A therapist walks behind the exoskeleton and needs a place to park the hand controller, with its display still readable from above and behind. It must come away with one hand and stay put while the wearer walks. Build 100 a year.

The cradle goes on the top bar of the backpack's handle. Take the bar's rear face and top edge as datum. The bar is 16 mm thick, with its long edges rounded at 6 mm, and has two M4 threads in its rear face, 16 mm below the top edge and 30 mm to each side of the middle. Hands grip the bar from below, so keep that side free. The backpack's rear cover stands 15 mm in front of the bar and reaches 34 mm above its top edge; stay clear of it.

The controller lies crosswise. It is 210 mm long, 64 mm wide near its ends and 58 mm at its waist, with a flat back whose edges are rounded at 8 mm. Two 12 × 3 mm magnets sit flush in the back, 50 mm apart on its long centre line, and the cradle holds their partners. It weighs less than 0.3 kg.

A 45° seat faces the display upward and back, toward someone standing behind. The seat is flat for 51 mm up the slope, to where its upper edge rounds off, and 90 mm wide. That supports the controller's waist and leaves both ends free to grasp.

Magnets alone could let it slide down the slope, so a lip 9 mm high and 4 mm thick stands at the lower edge. It is 33 mm from the magnets' line; the controller's half width there is about 30 mm, so the lip catches it without wedging. Two pockets, 12.2 mm wide and 3 mm deep, take the partner magnets flush, so they meet the controller's face to face. The magnets are loose in them and must be glued in, with the poles outward that attract the controller's.

The body rests on the bar's top edge, which takes the weight. A 4 mm tongue behind the bar carries the two M4 screws and ends 22 mm down, so the grip below stays free.

It is one solid profile with a few holes, printed in PA12 powder without supports or tooling.

CAD program (FreeCAD, mm):

```python
"""Cradle.

X points forward, Y to the wearer's left, Z up. The origin is midway between the wearer's hips: the bar's rear face lies at X = -262, its top edge at Z = 503.
"""

import math
import FreeCAD as App
import Part
from FreeCAD import Vector

PX = Vector(1, 0, 0)
BOTH = (-1, 1)
METRIC = {3: (0.5, 3.4, 6.5), 4: (0.7, 4.5, 8), 5: (0.8, 5.5, 9.5), 6: (1, 6.6, 11), 8: (1.25, 9, 15)}
HANDLE_X = (-262, -246)
HANDLE_Z = (298, 500)
DOCK_AT, DOCK_TILT, CRADLE_SCREWS = (-252, 522), 45, [(-30, 487), (30, 487)]


def polar(r, degrees):
    return r * math.cos(math.radians(degrees)), r * math.sin(math.radians(degrees))


def turned_by(x, y, degrees):
    c, s = polar(1, degrees)
    return x * c - y * s, x * s + y * c


def at_y(point, y):
    return Vector(point[0], y, point[1])


def rounded(corners, y):
    """A polygon of corners (x, z) or (x, z, radius), drawn at y."""
    points, arcs = [at_y(c, y) for c in corners], []
    for k, corner in enumerate(corners):
        here, radius = points[k], corner[2] if len(corner) > 2 else 0
        if not radius:
            arcs.append([here])
            continue
        a = (points[k - 1] - here).normalize()
        b = (points[(k + 1) % len(points)] - here).normalize()
        half = a.getAngle(b) / 2
        run, rise = radius / math.tan(half), radius / math.sin(half) - radius
        arcs.append([here + a * run, here + (a + b).normalize() * rise, here + b * run])
    edges = []
    for arc, following in zip(arcs, arcs[1:] + arcs[:1]):
        if len(arc) == 3:
            edges.append(Part.Arc(*arc).toShape())
        edges.append(Part.LineSegment(arc[-1], following[0]).toShape())
    return Part.Face(Part.Wire(edges))


def drilled(at, way, d, depth):
    return Part.makeCylinder(d / 2, depth, at, way)


def clear(at, way, m, depth):
    """A clearance hole for a screw."""
    return drilled(at, way, METRIC[m][1], depth)


def on_dock(along, out):
    """A point of the side view, so far up the slope from the magnets' line and so far out from the seat."""
    x, z = turned_by(along, out, DOCK_TILT)
    return DOCK_AT[0] + x, DOCK_AT[1] + z


DOCK_OUT = at_y(turned_by(0, 1, DOCK_TILT), 0)
MAGNET_Y, CRADLE_X = 25, HANDLE_X[0] - 4


def make_cradle():
    top = HANDLE_Z[1] + 3
    profile = rounded([(*on_dock(-37, 9), 1), (*on_dock(-33, 9), 1), on_dock(-33, 0), (*on_dock(24, 0), 2),
                       (-240, top, 3), (HANDLE_X[0], top), (HANDLE_X[0], 481), (CRADLE_X, 481, 1),
                       (CRADLE_X, 493), (*on_dock(-37, -3), 1)], -45)
    piece = profile.extrude(Vector(0, 90, 0))
    holes = [clear(Vector(CRADLE_X, y, z), PX, 4, 4) for y, z in CRADLE_SCREWS]
    holes += [drilled(at_y(DOCK_AT, s * MAGNET_Y), DOCK_OUT * -1, 12.2, 3) for s in BOTH]
    return piece.cut(holes)


result = make_cradle()
Part.show(result)
```
